When a carriage comes off its rail, nothing stops a row of 2.381 mm balls from dropping out of the raceway. This part must. It goes in after the end caps, and the balls are then pressed in past it.

Datum: the carriage's centre, level with its top; x along the rail. The balls run at y 6.45, z 7.25; the raceway's edges are at y 6.8, z 6.1 and 8.4. On the rail, the only free room is a slot 0.7 wide at z 7.25.

Each cap offers a ledge at y 5.15, facing the middle plane. From there a groove 0.55 wide leads outward, with its floor at x ±15.65. It ends in a slot from y 11.8 to 12.6 that goes back to x ±13.95. The corner between them has a 0.7 radius. A cover closes the caps at x ±16.15.

Expect grease and damp. Two fit each carriage, so 400,000 a year.

The slot in the rail allows 0.4 mm with 0.15 mm free on each side. At that size only spring wire holds a straight line from cap to cap; stainless 301 also stands the damp.

Lying on the ledges, the wire's centre is at y 4.95. It clears the running balls by 0.11 mm and leaves about 2.0 mm to either raceway edge, so a 2.381 mm ball stays in until it is pushed hard.

The straight run spans 31.7 mm between the legs' centrelines. Each leg goes 7.05 mm outward and ends in a hook 1.6 mm long, which bears on the slot's inner wall and takes the balls' pull. The hook stops 0.3 mm short of the slot's floor, and the wire lies 0.1 mm under the cover.

All four bends are in one plane, for a simple wire former. Their inside radius is 0.6 mm, 1.5 wire diameters, so hard wire does not crack. The part is symmetrical and fits either side.

The model, in OpenSCAD:

```openscad
// Retainer wire. The origin is the middle of the straight run, on its centreline:
// x 0, y 4.95, z 7.25 from the carriage's datum. The legs point outward, along +Y.

$fn = 96;

SCOOP_CREST = 5.15;  // the caps' ledges, from the carriage's middle plane
WIRE_D = 0.4;
WIRE_R = 0.8;
WIRE_X = 15.85;
WIRE_Y = SCOOP_CREST - WIRE_D / 2;  // it lies on the caps' ledges, clear of the balls
HOOK_Y = 12;
HOOK_L = 1.6;
WIRE_LEG = HOOK_Y - WIRE_Y;

// Points on the wire's centre line, each as [x, y, heading]
function bend(x, y, from) = [
    for (i = [0 : $fn / 4])
        let (h = from + i * 360 / $fn)
        [x + WIRE_R * sin(h), y - WIRE_R * cos(h), h]
];

path = concat(
    [[HOOK_L - WIRE_X, WIRE_LEG, 180]],
    bend(WIRE_R - WIRE_X, WIRE_LEG - WIRE_R, 180),
    bend(WIRE_R - WIRE_X, WIRE_R, 270),
    bend(WIRE_X - WIRE_R, WIRE_R, 0),
    bend(WIRE_X - WIRE_R, WIRE_LEG - WIRE_R, 90),
    [[WIRE_X - HOOK_L, WIRE_LEG, 180]]
);

// Round wire of diameter d along a flat path
module sweep_wire(path, d) {
    n = $fn;
    last = len(path) - 1;
    points = [
        for (p = path, j = [0 : n - 1])
            let (a = j * 360 / n, u = d / 2 * cos(a))
            [p[0] + u * sin(p[2]), p[1] - u * cos(p[2]), d / 2 * sin(a)]
    ];
    sides = [
        for (i = [0 : last - 1], j = [0 : n - 1])
            let (k = (j + 1) % n)
            [i * n + j, i * n + k, (i + 1) * n + k, (i + 1) * n + j]
    ];
    ends = [
        [for (j = [n - 1 : -1 : 0]) j],
        [for (j = [0 : n - 1]) last * n + j]
    ];
    polyhedron(points = points, faces = concat(sides, ends), convexity = 4);
}

sweep_wire(path, WIRE_D);
```
